Two cutter motors stand on the front of a mower's 5 mm aluminium deck plate, and their belt pulleys hang beneath it; a wall must shield these at the front and sides from grass and stones. Take the point midway between the motor shafts, on the plate's underside, as datum. The shafts are 33.5 mm to either side, and each motor is held by four screws on a 52 mm circle with 9.5 mm heads under the plate. Motors and screws slide up to 2 mm each way to tension the belts, which leave rearward and outward. The main deck walls end 77 mm to each side and 42 mm behind the datum. A flat cover closes the space from 17 to 18 mm below, and a nut stands 63 mm ahead. Five are needed a year.

The screw heads set the size, not the pulleys. At the front they reach 26 + 4.75 + 2 = 32.7 mm ahead of the datum, so the wall's inner face stands at 34 mm and its outer face at 38. At the sides they reach about 65 mm, and the wall passes some 6 mm outside them.

The wall is one strip bent twice to a U, open at the rear for the belts. Its legs spread from 74 mm at the front to 77 mm at the rear, where they meet the deck walls; there the outward-running belt still passes about 4 mm inside.

It is 20 mm high, so it covers the edge of the bottom cover. I use 4 mm 5052 aluminium, which bends well to a 9 mm inside radius, welds to the deck plate and stands up to stones. It is laser-cut, tumbled, and coated after welding.

The model, in FreeCAD:

```python
"""Deck nose.

x runs to the right, y forward, z up. The origin lies 430 mm behind the brief's datum and 10 mm below it, at half the wall's height.
"""

from math import atan2, cos, sin, tan
import FreeCAD as App
import Part
from FreeCAD import Vector

SHOULDER = (74, 468)
NOTCH = (77, 388)
DECK_NOSE = [NOTCH, SHOULDER, (-SHOULDER[0], SHOULDER[1]), (-NOTCH[0], NOTCH[1])]
NOSE_H, WALL_T, WALL_R = 20, 4, 9

# The inside of the wall, with sharp corners
turn = atan2(SHOULDER[1] - NOTCH[1], NOTCH[0] - SHOULDER[0])
inner_notch = (NOTCH[0] - WALL_T * sin(turn), NOTCH[1] - WALL_T * cos(turn))
inner_shoulder = (SHOULDER[0] - WALL_T * tan(turn / 2), SHOULDER[1] - WALL_T)
inside = [(-inner_notch[0], inner_notch[1]), (-inner_shoulder[0], inner_shoulder[1]), inner_shoulder, inner_notch]

points = [Vector(x, y, -NOSE_H / 2) for x, y in DECK_NOSE + inside]
section = Part.Face(Part.makePolygon(points + points[:1]))
wall = section.extrude(Vector(0, 0, NOSE_H))


def upright_edges(shape, y):
    """The edges along z that stand at this y."""
    return [e for e in shape.Edges if abs(e.CenterOfMass.z) < 1e-3 and abs(e.CenterOfMass.y - y) < 1e-3]


# Bends with inside radius WALL_R
wall = wall.makeFillet(WALL_R, upright_edges(wall, SHOULDER[1] - WALL_T))
wall = wall.makeFillet(WALL_R + WALL_T, upright_edges(wall, SHOULDER[1]))

result = wall
Part.show(result)
```
